- Carries a servo's torque, 2.25 N·m at most, from a steel wheel to the user's horn.
- Heights count from the shaft's foot.
- Wheel hub: 9.3 long, with a hole of 25 straight teeth, 5.68 across. The lower mouth is countersunk to Ø6.5 at 90°. The shaft goes in from above, as a 5.9 spline can't pass the hole; a riveting punch reaches the foot from below until the wheel's bearing is pressed in there. The joint must hold against the pull of the horn screw.
- Housing: hole Ø6.5, ending at 10.6. The horn needs about 4 of spline above it.
- Horn: 25 serrations of 60° to 90°, for a 5.9 spline, with an M3 screw.
- Position sensor from below: a springy split blade Ø3, 2.38 over its flats, reaching 2.7 in. No play is allowed there.
- Dust, and horns changed by hand.
- 100,000 a year.

Hub and horn both want 25 teeth, so the shaft starts as drawn spline rod, Ø6. Turning it to Ø5.9 above and Ø5.7 below gives both splines and a shoulder that stops on the hub. No teeth have to be cut.

The total length is 14.6, which leaves 4.0 above the housing. The teeth are nearly pointed, with lands of 0.15, to enter the different serrations.

The weakest section is the spline root Ø5.3 round the M3 hole: 2,250 / 26.2 mm³ = 86 MPa in shear. Brass carries that. C260 is also ductile enough to be riveted cold, and the foot is spread into the hub's countersink, so the screw can't draw the shaft out.

The thread is 6 deep. From below, a broached slot 2.3 wide and 3 deep squeezes the sensor's blade by 0.08, which removes the play. Its mouth is countersunk to Ø3.5. About 1.3 of solid brass remains between the two holes.

The model, in CadQuery:

```python
"""Output shaft. As riveted: the blank's lip has filled the wheel's countersink."""

import math
import cadquery as cq

sink_angle = 120
spline_teeth, spline_d, spline_root_d, spline_top, spline_chamfer = 25, 5.9, 5.3, 21, 0.4
spline_land, spline_root_gap = 0.15, 0.1  # pointed teeth, which enter a horn's serrations of 60 to 90 degrees
rod_d = 6  # drawn spline rod
horn_thread, horn_pitch, horn_thread_len, horn_drill_len, horn_sink_d = 3, 0.5, 6, 8, 3.6
lower_bearing_width = 3
bearing_relief = 0.4
skirt_z = 3
hub_top = 15.7
output_seat_d = 5.7
stake_d, stake_angle = 6.5, 90  # the shaft's foot is riveted into a countersink of the wheel, so the horn can't pull it out
slot_l, slot_w, slot_depth, slot_drill_len, slot_sink_d = 3.2, 2.3, 3, 4.4, 3.5  # drives the potentiometer
shaft_z = skirt_z + lower_bearing_width + bearing_relief
shaft_len, shaft_seat_len = spline_top - shaft_z, hub_top - shaft_z


def polar(r, angle):
    return r * math.cos(angle), r * math.sin(angle)


def spline_outline(d):
    """The 25 straight-flanked teeth of the spline, out to the diameter d."""
    pitch = 2 * math.pi / spline_teeth
    foot = pitch * spline_root_d / 2 - spline_root_gap
    tip = foot + (spline_land - foot) * (d - spline_root_d) / (spline_d - spline_root_d)
    flank = [(spline_root_d / 2, foot / spline_root_d), (d / 2, tip / d)]
    tooth = [(r, -a) for r, a in flank] + flank[::-1]
    return [polar(r, k * pitch + a) for k in range(spline_teeth) for r, a in tooth]


def turned(points):
    """A turned piece from the (diameter, z) points of its half section."""
    return cq.Workplane("XZ").polyline([(d / 2, z) for d, z in points]).close().revolve(360, (0, 0, 0), (0, 1, 0))


def sink_depth(mouth_d, d, angle=sink_angle):
    """How far a countersink runs in before it has narrowed to the diameter d."""
    return (mouth_d - d) / 2 / math.tan(math.radians(angle / 2))


def drill_point(d):
    return d / 2 / math.tan(math.radians(70))


core_d = horn_thread - horn_pitch

output_shaft_outline = turned([
    (0, 0), (output_seat_d, 0), (output_seat_d, shaft_seat_len), (spline_d, shaft_seat_len),
    (spline_d, shaft_len - spline_chamfer), (spline_d - 2 * spline_chamfer, shaft_len), (0, shaft_len),
])
foot = turned([(0, 0), (stake_d, 0), (0, sink_depth(stake_d, 0, stake_angle))])
pilot = turned([
    (0, 0), (slot_sink_d, 0), (slot_w, sink_depth(slot_sink_d, slot_w)),
    (slot_w, slot_drill_len), (0, slot_drill_len + drill_point(slot_w)),
])
tapped = turned([
    (0, shaft_len), (horn_sink_d, shaft_len), (horn_thread, shaft_len - sink_depth(horn_sink_d, horn_thread)),
    (horn_thread, shaft_len - horn_thread_len), (core_d, shaft_len - horn_thread_len),
    (core_d, shaft_len - horn_drill_len), (0, shaft_len - horn_drill_len - drill_point(core_d)),
])
drive_slot = (
    cq.Workplane("XY")
    .circle(slot_l / 2)
    .extrude(slot_depth)
    .intersect(cq.Workplane("XY").box(2 * slot_l, slot_w, 4 * slot_depth))
)

# Turned from drawn spline rod; its teeth drive the horn above, and are pressed into the wheel's hub below.
result = (
    cq.Workplane("XY")
    .polyline(spline_outline(rod_d))
    .close()
    .extrude(shaft_len)
    .intersect(output_shaft_outline)
    .union(foot)
    .cut(tapped)
    .cut(pilot)
    .cut(drive_slot)
)
```
